In a walking robot's shank, a motor-driven screw moves a nut, and a rod beside the screw guides it. Two of these supports, 99 mm apart between centres, hold screw and rod on one face of the shank plate.

- Datum: the screw's axis. The plate's face lies 14.3 mm to one side. The rod's axis is 23.5 mm behind the screw's, equally far from the plate.
- Screw journal: 5 mm, in a 5 × 7 × 4 bush. At the motor's end, a 5 × 12 × 4 thrust bearing lies on each face of the support.
- Rod: in a bush of 9.53 mm outside diameter, 6.35 long.
- Thrust: up to 612 N along the screw, either way.
- A 13 mm long nut travels 70 mm between the supports.
- A matching support stands directly opposite, on the other face of the 6.35 mm plate.
- It must return to its place after repair.
- Quantity: 80 a year.

Thrust, alignment and a short length along the screw decide this block. It is milled from 6061-T6, because eighty a year don't repay a casting.

It is 10 mm thick: a 3 mm recess in each face for a thrust bearing, and a 4 mm web between them for the screw's bush. That leaves 89 mm between supports, and 88 after the bearing's overhang, for a nut that needs 83. Both faces are alike, so one piece serves at either end.

Two 3 mm dowels, 28 mm apart, set its place on the plate. One M4 screw comes through the opposite support and the plate into a thread here, and so clamps both. The thrust tips the block with 612 N × 14.3 mm = 8.8 N m. Over half its thickness that pulls about 1.8 kN on the screw, below an M4's preload of some 4 kN.

Beside the rod the block narrows, which leaves about 2.2 mm of metal outside its bush.

The part in CadQuery (millimetres):

```python
"""Ankle support tapped."""

import cadquery as cq

lead_in = 0.3
corner_r = 3  # inside corners that an end mill leaves
play, tight = 0.05, 0.01  # tight: by how much the seat of a bearing or bush is reamed under size
dowel_d = 3
dowel_depth = 6
plate_t = 6.35
face_x = plate_t / 2
THRUST = (5, 12, 4)
SCREW_BUSH = (5, 7, 4)
ROD_BUSH = (7.94, 9.53, 6.35)  # 5/16 x 3/8 x 1/4 inch
support_t = 10
support_half = 8.5
thrust_sunk = 3
ankle_screw = (17.5, -14)
ankle_rod = (17.5, 9.5)
ankle_reach = ankle_rod[1] - ankle_screw[1]
ankle_dowels = (-4, 24)
ankle_bolt = 14.5
rod_wall = 7


def bore(*seats):
    """Reamed holes with a lead-in, at both ends; seats are (diameter, height of the mouth), from the middle outward."""
    upper = []
    for d, mouth_z in seats:
        upper += [(d / 2, mouth_z - lead_in), (d / 2 + lead_in, mouth_z)]
        top = mouth_z
        if (d, mouth_z) != seats[-1]:
            next_d = seats[seats.index((d, mouth_z)) + 1][0]
            upper.append((next_d / 2, mouth_z))
    lower = [(r, -z) for r, z in reversed(upper)]
    return (
        cq.Workplane("XZ")
        .polyline([(0, -top), *lower, *upper, (0, top)])
        .close()
        .revolve(360, (0, 0), (0, 1))
    )


wall_x, tail_x, tail_y = face_x - ankle_screw[0], rod_wall, ankle_reach + rod_wall
part = (
    cq.Workplane("XY", origin=(0, 0, -support_t / 2))
    .polyline([
        (wall_x, -support_half),
        (support_half, -support_half),
        (support_half, support_half - 2),
        (tail_x, support_half + 0.5),
        (tail_x, tail_y),
        (wall_x, tail_y),
    ])
    .close()
    .extrude(support_t)
    .edges(cq.selectors.NearestToPointSelector((tail_x, support_half + 0.5, 0)))
    .fillet(corner_r)
)

# A bush for the screw between two recesses, which hold thrust bearings in the support at the motor; a bush for the rod.
screw_bore = bore(
    (SCREW_BUSH[1] - tight, support_t / 2 - thrust_sunk),
    (THRUST[1] + 2 * play, support_t / 2),
)
rod_bore = bore((ROD_BUSH[1] - tight, support_t / 2)).translate((0, ankle_reach, 0))
part = part.cut(screw_bore).cut(rod_bore)

wall = cq.Workplane(cq.Plane(origin=(wall_x, 0, 0), xDir=(0, 1, 0), normal=(-1, 0, 0)))
result = (
    part.copyWorkplane(wall)
    .pushPoints([(y, 0) for y in ankle_dowels])
    .cskHole(dowel_d, dowel_d + 2 * lead_in, 90, dowel_depth)
    .copyWorkplane(wall)
    .pushPoints([(ankle_bolt, 0)])
    .hole(4, 13)
)
```
